- Job: the upper arm member of a palletizing robot, pivoting at the elbow, carrying the wrist in front and driven by a rod behind. Origin: elbow axis in the middle plane.
- Elbow: two taper roller bearings, 95 × 23 mm, with 95 × 10 seals, between the lower arm's ears, 156 mm apart; the shaft's two halves meet through the hub by a nose of 46.5 mm
- Wrist axis 1,050 mm ahead: two bearings, 72 × 15, with 75 × 8 seals, between the wrist's sides, 182 mm apart
- Rod pin 450 mm behind, centred 65 mm off the middle plane: rod eye 104 across and 52 thick; pin 48 mm, its flange held by six M8 on a 64 circle, its nut on the other side under a pressed-in cap with an 88 mm spigot
- Stop: a polyurethane buffer on the lower arm, 55 mm across and centred 40 mm off the middle plane on the rod's side, meets the tail's underside some 310 mm behind the elbow
- Loads: 115 kg at the wrist, 22 kN in the rod, side loads at every swing
- A bundle of five leads and hoses, 21 mm thick, runs from elbow to wrist and must be tied on the way
- Light, since the shoulder drives lift it
- 150 a year, for dusty halls

Mass here loads two drives, and the leads need shelter, so the forearm is a hollow A356 sand casting. The box is 170 mm wide. It tapers from about 220 mm deep at the elbow, where bending is greatest, to 96 mm at the wrist.

Walls are 10 mm. The nose is a fork with a 96 mm slot, so the leads leave on the wrist's axis and hardly move there. Side loads bend this fork, so top and underside thicken toward its crotch, which is rounded by 10 mm.

At the elbow both flanks are recessed to 144 mm, so the ears pass outside them. The hub is 150 mm wide, 3 mm clear of each ear. The tail is a second fork, set off the middle with a 60 mm slot for the rod's eye.

The core stands out under the elbow, through a slot in the top and through the nose, which holds it in the mould and lets the sand out. Three windows in one flank let fingers and a key reach the cable ties on the opposite wall.

CAD program (FreeCAD, mm):

```python
"""Forearm. X runs from the elbow to the wrist, Y up, Z along the pivots toward the rod's side."""

import math
import FreeCAD as App
import Part
from FreeCAD import Vector

FORE_LENGTH, CRANK_LENGTH = 1050, 450
DRAFT = 1.3
POCKET_DRAFT = 4
LEAD_IN = 0.8
CUP_FIT = 0.03
PITCH = {3: 0.5, 4: 0.7, 5: 0.8, 6: 1, 8: 1.25, 10: 1.5, 12: 1.75, 16: 2, 20: 2.5}
DRILL_PAST = 3  # pitches beyond the thread's depth


def polar(radius, angle, about=(0, 0)):
    return about[0] + radius * math.cos(math.radians(angle)), about[1] + radius * math.sin(math.radians(angle))


def circle(diameter, count, start=0, about=(0, 0)):
    return [polar(diameter / 2, start + k * 360 / count, about) for k in range(count)]


def rectangle(x0, y0, x1, y1, r):
    return [(x0, y0, r), (x1, y0, r), (x1, y1, r), (x0, y1, r)]


def window(x, y, length, width, r, angle=0, grow=0):
    c, s = polar(1, angle)
    return [(x + c * u - s * v, y + s * u + c * v, q) for u, v, q in rectangle(-length / 2 - grow, -width / 2 - grow, length / 2 + grow, width / 2 + grow, r + grow)]


LINK_SEAL = (48, 68, 8)
PIN_SCREWS = circle(64, 6, 30)
ROD_Z = 65
SLOT_HALF, FORK_Z = 30, (ROD_Z - 62, ROD_Z + 67)
FORK_SEAT = [(88, 17), (LINK_SEAL[0], FORK_Z[1] - FORK_Z[0])]
ROD_ROOM = [(-105, -100, 30), (40, -100, 10), (66, -20, 40), (170, 30, 10), (170, 125, 10), (-105, 125, 30)]  # about the pin, where the rod swings
FORE_ROWS = [(-350, 6, 66, 8, 120, 12), (-300, 4, 92, -16, 114, 14), (-230, 3, 156, -54, 96, 16), (-140, 0, 204, -83, 85, 18), (-60, -8, 215, -85, 85, 18), (80, -6, 201, -85, 85, 18),
             (190, 18, 187, -85, 85, 18), (290, 35, 173, -85, 85, 18), (600, 2, 128, -85, 85, 18), (920, -36, 72, -85, 85, 16), (1050, -48, 48, -85, 85, 12)]
FORE_HALF, FORE_WALL, FORE_PARTING, FORE_HOLLOW = FORE_ROWS[-1][4], 10, 20, (-338, 990)
FORE_INSIDE = FORE_ROWS[:-2] + [(760, -17, 100, -85, 85, 17), (840, -27, 86, -85, 85, 17), (950, -34, 61, -85, 85, 15), (1050, -43, 43, -85, 85, 12)]  # top and underside thicken toward the nose
TAIL_R = 67
TAIL_FORK = [(-CRANK_LENGTH, 58, 4), (-380, 60, 80), (-305, 84, 10), (-305, 1, 10), (-350, 1, 20), (-385, -48, 20), (-CRANK_LENGTH, -55, 4)]
FORE_RECESS, RECESS_Z = [(-300, -60, 10), (-130, 142, 12), (-35, 98, 120), (50, 86, 150), (275, 47, 10), (295, -60, 10)], 72  # its rear end leaves the lower arm's ears room while the tail presses the stop buffer in
HUB_R, HUB_HALF, HUB_SLOT, HUB_WEB = 72, 75, 28, 45
HUB_WAY = rectangle(-88, -135, 105, 50, 30)
FORE_WINDOWS, WINDOW_SLOPE, WINDOW_RIM = [(88, 131, 188, 48), (604, 63, 152, 46), (804, 35, 105, 38)], -8, 8
FORE_CLAMPS = [polar(side * reach, WINDOW_SLOPE, (x, y)) for (x, y, *_), reach in zip(FORE_WINDOWS, (60, 45, 30)) for side in (-1, 1)]  # two M6 threads in the wall facing each window; the second takes a cable tie
TOP_SLOT, TOP_SLOT_HALF = (680, 830), 26
TOP_LUG = [(838, 55, 3), (838, 80, 3), (896, 116, 10), (917, 114, 8), (922, 55, 3)]
NOSE_R, NOSE_IN, NOSE_FACE = 56, 48, 88
NOSE_SLOT, NOSE_CROTCH = rectangle(FORE_LENGTH - 76, -95, FORE_LENGTH + 100, 100, 20), 10
ELBOW_BEARING = (60, 95, 23)
ELBOW_SEAT = [(ELBOW_BEARING[1] - CUP_FIT, 34), (85, 39)]
ELBOW_TIE_WAY = 47.5
WRIST_BEARING, WRIST_SEAL = (50, 72, 15), (58, 75, 8)  # 32910, lip seal
NOSE_SEAT = [(WRIST_SEAL[1], 9), (WRIST_BEARING[1] - CUP_FIT, 24), (62, 29)]


def outline(corners, inset=0):
    """A closed wire through corners (x, y, radius), moved in by inset."""
    points = [Vector(x, y, 0) for x, y, _ in corners]
    sense = math.copysign(1, sum(a.cross(b).z for a, b in zip(points, points[1:] + points[:1])))
    bends = []
    for k, (point, (*_, radius)) in enumerate(zip(points, corners)):
        u, v = (point - points[k - 1]).normalize(), (points[(k + 1) % len(points)] - point).normalize()
        turn = math.atan2(u.cross(v).z, u.dot(v))
        left = Vector(-u.y - v.y, u.x + v.x, 0).normalize()
        point = point + left * (sense * inset / math.cos(turn / 2))
        radius = radius and max(radius - inset * math.copysign(1, turn * sense), 0.5)
        reach = radius * abs(math.tan(turn / 2))
        bends.append((point - u * reach, point + left * math.copysign(radius / math.cos(turn / 2) - radius, turn), point + v * reach))
    edges = []
    for (start, middle, end), following in zip(bends, bends[1:] + bends[:1]):
        if (end - start).Length > 1e-6:
            edges.append(Part.Arc(start, middle, end).toShape())
        edges.append(Part.LineSegment(end, following[0]).toShape())
    return Part.Wire(edges)


def round_ends(solid, heights, radii):
    for z, radius in zip(heights, radii):
        if radius:
            solid = solid.makeFillet(radius, [e for e in solid.Edges if all(abs(v.Z - z) < 0.01 for v in e.Vertexes)])
    return solid


def slab(corners, z0, z1, parting=None, edge=(0, 0), draft=DRAFT):
    """The outline from z0 to z1, drafted away from the parting, with its lower and upper edge rounded."""
    parting = min(max(z0 if parting is None else parting, z0), z1)
    wires = [outline(corners, abs(z - parting) * math.tan(math.radians(draft))).translated(Vector(0, 0, z)) for z in sorted({z0, parting, z1})]
    return round_ends(Part.makeLoft(wires, True, True), (z0, z1), edge)


def pocket(corners, mouth, floor, radius=3):
    """A cast recess that narrows from its mouth to a rounded floor."""
    return slab(corners, min(mouth, floor), max(mouth, floor), mouth, (radius, 0) if floor < mouth else (0, radius), POCKET_DRAFT)


def spun(profile):
    """A solid of revolution about Z through (radius, z) or (radius, z, corner radius)."""
    wire = outline([(*point, 0)[:3] for point in profile]).rotated(Vector(0, 0, 0), Vector(1, 0, 0), 90)
    return Part.Face(wire).revolve(Vector(0, 0, 0), Vector(0, 0, 1), 360)


def disc(at, r, z0, z1, parting=None, edge=(0, 0), draft=DRAFT):
    """A round boss, drafted like a slab."""
    parting = min(max(z0 if parting is None else parting, z0), z1)
    side = [(r - abs(z - parting) * math.tan(math.radians(draft)), z, edge[0] * (z == z0) + edge[1] * (z == z1)) for z in sorted({z0, parting, z1})]
    return spun([(0, z0), *side, (0, z1)]).translated(Vector(*at, 0))


def mirrored(z0, z1, side):
    return sorted((side * z0, side * z1))


def row_at(rows, x):
    """The row at x, on curves that pass through the given rows and never overshoot them."""
    rates = [[(v - u) / (b[0] - a[0]) for u, v in zip(a, b)] for a, b in zip(rows, rows[1:])]
    slopes = [rates[0], *([2 * p * q / (p + q) if p * q > 0 else 0 for p, q in zip(a, b)] for a, b in zip(rates, rates[1:])), rates[-1]]
    k = max(i for i, row in enumerate(rows[:-1]) if row[0] <= x + 1e-6)
    h = rows[k + 1][0] - rows[k][0]
    t = (x - rows[k][0]) / h
    return [(1 + 2 * t) * (1 - t) ** 2 * a + t * (1 - t) ** 2 * h * p + t * t * (3 - 2 * t) * b + t * t * (t - 1) * h * q for a, b, p, q in zip(rows[k], rows[k + 1], slopes[k], slopes[k + 1])]


def beam(rows, parting, span=None, wall=0, step=40):
    """A lofted beam along X with flat sides and rounded corners, drafted from the parting. With wall: the room inside it."""
    x0, x1 = span or (rows[0][0], rows[-1][0])
    count, sections = round((x1 - x0) / step), []
    for k in range(count + 1):
        x, *edges, r = row_at(rows, x0 + (x1 - x0) * k / count)
        before, after = row_at(rows, max(x - 5, rows[0][0])), row_at(rows, min(x + 5, rows[-1][0]))
        steep = [math.hypot(1, (b - a) / (after[0] - before[0])) for a, b in zip(before[1:5], after[1:5])]
        y0, y1, z0, z1 = (edge + way * wall * s for edge, way, s in zip(edges, (1, -1, 1, -1), steep))
        r = max(r - wall, 6)
        widest = min(parting, z1 - r - 8)
        low, high = (abs(z - widest) * math.tan(math.radians(DRAFT)) for z in (z0, z1))
        corners = [(y0, widest, 0), (y0 + low * steep[0], z0, r), (y1 - low * steep[1], z0, r), (y1, widest, 0), (y1 - high * steep[1], z1, r), (y0 + high * steep[0], z1, r)]
        # a third of a turn about the diagonal takes X to Y and Y to Z
        sections.append(outline(corners).rotated(Vector(0, 0, 0), Vector(1, 1, 1), 120).translated(Vector(x, 0, 0)))
    return Part.makeLoft(sections, True, wall > 0, False, 8)


def seat(steps, through=False):
    """A stepped bore that goes down from z = 0, steps (diameter, depth), with a lead-in."""
    r = steps[0][0] / 2
    profile, above = [(0, 0.5), (r + LEAD_IN, 0.5), (r + LEAD_IN, 0)], LEAD_IN
    for k, (d, depth) in enumerate(steps):
        depth += through and k == len(steps) - 1
        profile += [(d / 2, above), (d / 2, depth)]
        above = depth
    return spun([(x, z if k < 3 else -z) for k, (x, z) in enumerate(profile)] + [(0, -above)])


def tapped(size, depth):
    """A blind thread, with the tap drill's hole beyond it."""
    core, deep = round(size - PITCH[size] + 0.001, 1), depth + DRILL_PAST * PITCH[size]
    return spun([(0, 0.5), (size / 2, 0.5), (size / 2, -depth), (core / 2, -depth), (core / 2, -deep), (0, -deep - 0.3 * core)])


def plain(d, depth):
    return Part.makeCylinder(d / 2, depth + 1.5, Vector(0, 0, -depth - 1))


def cut(shape, tool, points, z, side=1):
    """Sinks the tool at each point into a face at height z that looks toward side."""
    if side < 0:
        tool = tool.rotated(Vector(0, 0, 0), Vector(0, 1, 0), 180)
    return shape.cut([tool.translated(Vector(x, y, z)) for x, y in points])


def blend(casting, feature, radius):
    """Adds the feature and rounds the inside corner where it meets the casting."""
    joined = casting.fuse(feature).removeSplitter()
    known = Part.Compound(casting.Edges + feature.Edges)
    corner = []
    for e in joined.Edges:
        middle = e.valueAt((e.FirstParameter + e.LastParameter) / 2)
        if Part.Vertex(middle).distToShape(known)[0] > 0.01:
            corner.append(e)
    return joined.makeFillet(radius, corner)


ORIGIN = [(0, 0)]


def rod_room(pin):
    return slab([(pin + x, y, r) for x, y, r in ROD_ROOM], ROD_Z - SLOT_HALF, ROD_Z + SLOT_HALF, draft=0)


def fork_bores(shape, pin):
    """What a fork of the push rod has: the cap's recess, the pin's bore and the threads for its flange."""
    shape = cut(shape, seat(FORK_SEAT, through=True), [(pin, 0)], FORK_Z[1])
    return cut(shape, tapped(8, 18), [(pin + x, y) for x, y in PIN_SCREWS], FORK_Z[0], -1)


def forearm_body():
    arm = beam(FORE_ROWS, FORE_PARTING)
    arm = blend(arm, slab(TAIL_FORK, FORK_Z[0] + 3, FORK_Z[1] - 7, FORE_PARTING, (3, 3)), 8)
    arm = blend(arm, disc((-CRANK_LENGTH, 0), TAIL_R + 2, FORK_Z[0], FORK_Z[1], FORE_PARTING), 3)
    arm = arm.cut([pocket(FORE_RECESS, side * 125, side * RECESS_Z, 5) for side in (1, -1)])
    arm = blend(arm, disc((0, 0), HUB_R, -HUB_HALF, HUB_HALF, FORE_PARTING), 3)
    arm = arm.fuse(disc((FORE_LENGTH, 0), NOSE_R + 1, -NOSE_FACE, NOSE_FACE, FORE_PARTING)).removeSplitter()
    arm = blend(arm, slab(TOP_LUG, -28, 28, FORE_PARTING, (2, 2)), 5)
    for x, y, length, width in FORE_WINDOWS:
        arm = arm.fuse(slab(window(x, y, length, width, 10, WINDOW_SLOPE, WINDOW_RIM), FORE_HALF - 6, FORE_HALF + 2, edge=(0, 1), draft=8)).removeSplitter()
        arm = arm.cut(slab(window(x, y, length, width, 10, WINDOW_SLOPE), 55, FORE_HALF + 3, FORE_HALF + 3, draft=2))
    return arm.cut([disc((0, 0), 38, *mirrored(HUB_WEB, HUB_HALF + 6, side), side * 200, (6, 0)[::side], POCKET_DRAFT) for side in (1, -1)])


def forearm_core():
    """The hollow with its three ways out, which are its prints: under the elbow, in the top and through the nose."""
    core = beam(FORE_INSIDE, 2 * FORE_PARTING, FORE_HOLLOW, FORE_WALL)
    recess = Part.Face(outline(FORE_RECESS, -FORE_WALL))
    core = core.cut([recess.translated(Vector(0, 0, z)).extrude(Vector(0, 0, 60)) for z in (RECESS_Z - FORE_WALL - 1, FORE_WALL + 1 - RECESS_Z - 60)])
    core = core.cut([disc((0, 0), HUB_R - 6, *mirrored(HUB_SLOT, HUB_HALF, side), draft=0) for side in (1, -1)])
    return core.fuse([
        slab(HUB_WAY, -HUB_SLOT, HUB_SLOT, FORE_PARTING),
        slab(rectangle(TOP_SLOT[0], 60, TOP_SLOT[1], 165, 10), -TOP_SLOT_HALF, TOP_SLOT_HALF, FORE_PARTING, (5, 5)),
        slab(NOSE_SLOT, -NOSE_IN, NOSE_IN, FORE_PARTING, (NOSE_CROTCH, NOSE_CROTCH)),
    ]).removeSplitter()


arm = forearm_body()
arm = arm.cut([forearm_core(), rod_room(-CRANK_LENGTH).mirror(Vector(0, 0, 0), Vector(0, 1, 0))])
for side in (1, -1):
    arm = cut(arm, seat(ELBOW_SEAT + [(ELBOW_TIE_WAY, HUB_HALF - HUB_SLOT)], through=True), ORIGIN, side * HUB_HALF, side)
    arm = cut(arm, seat(NOSE_SEAT), [(FORE_LENGTH, 0)], side * NOSE_FACE, side)
arm = fork_bores(arm, -CRANK_LENGTH)
arm = cut(arm, plain(6, FORE_WALL + 2), FORE_CLAMPS, -FORE_HALF, -1)

result = arm
Part.show(result)
```
